Each conveyor roller of a cart turns on two ball bearings, 10 × 26 × 8 mm, on a fixed shaft. This piece goes between a bearing and the side plate.

1. The shaft's 10 mm journal runs from a shoulder to 0.5 mm short of the plate. Shoulder to plate is 11 mm.
2. An M6 screw in the shaft's end draws the plate towards the shoulder, and the piece must pass that clamping force on.
3. The bearing's inner ring is 15.1 mm across outside. Everything beyond it turns, including the roller's end, which is flush with the bearing.
4. Dry, indoors. 1,000 a year.

The 11 mm between shoulder and plate hold an 8 mm bearing, so 3 mm are left for a ring that keeps the turning roller off the plate.

It may touch only the inner ring. At 14 mm outside it stays within that ring's 15.1 mm and can't rub on the shield or the outer ring. The 10.2 mm bore slides over the journal by hand.

Because the journal ends short of the plate, the screw clamps plate, spacer, inner ring and shoulder into one solid stack. The force doesn't pass through the balls.

A thousand a year suits bar work: drill free-cutting steel, part off, plate with zinc. The parted faces are the working faces, so there is no second operation.

The part in build123d (millimetres):

```python
"""Roller spacer."""

from build123d import *

SPACER_L = 3


def outline(points, radius=0):
    """A polygon with rounded corners."""
    twice_area = sum(a[0] * b[1] - a[1] * b[0] for a, b in zip(points, points[1:] + points[:1]))
    with BuildSketch() as s:
        Polygon(*(points if twice_area > 0 else points[::-1]), align=None)
        if radius:
            fillet(s.vertices(), radius)
    return s.sketch


def rounds(plane, points, d, start, end, mode=Mode.ADD):
    with Locations(plane.offset((start + end) / 2)), Locations(*points):
        Cylinder(d / 2, abs(end - start), mode=mode)


def holes(plane, points, d, reach=12):
    """Through holes in the wall that lies at the plane."""
    rounds(plane, points, d, -reach, reach, Mode.SUBTRACT)


def turn(points):
    """Revolves a half section of (radius, z) about z."""
    revolve(Plane.XZ * outline(points), Axis.Z)


def steps(start, *parts):
    """The half section of a stepped shaft from (diameter, end) pairs."""
    points = [(0, start)]
    for d, end in parts:
        points += [(d / 2, points[-1][1]), (d / 2, end)]
    return points + [(0, points[-1][1])]


O = [(0, 0)]
outside = 14
bore = 10.2
length = SPACER_L

with BuildPart() as p:
    turn(steps(0, (outside, length)))
    holes(Plane.XY, O, bore, length)

result = p.part
```
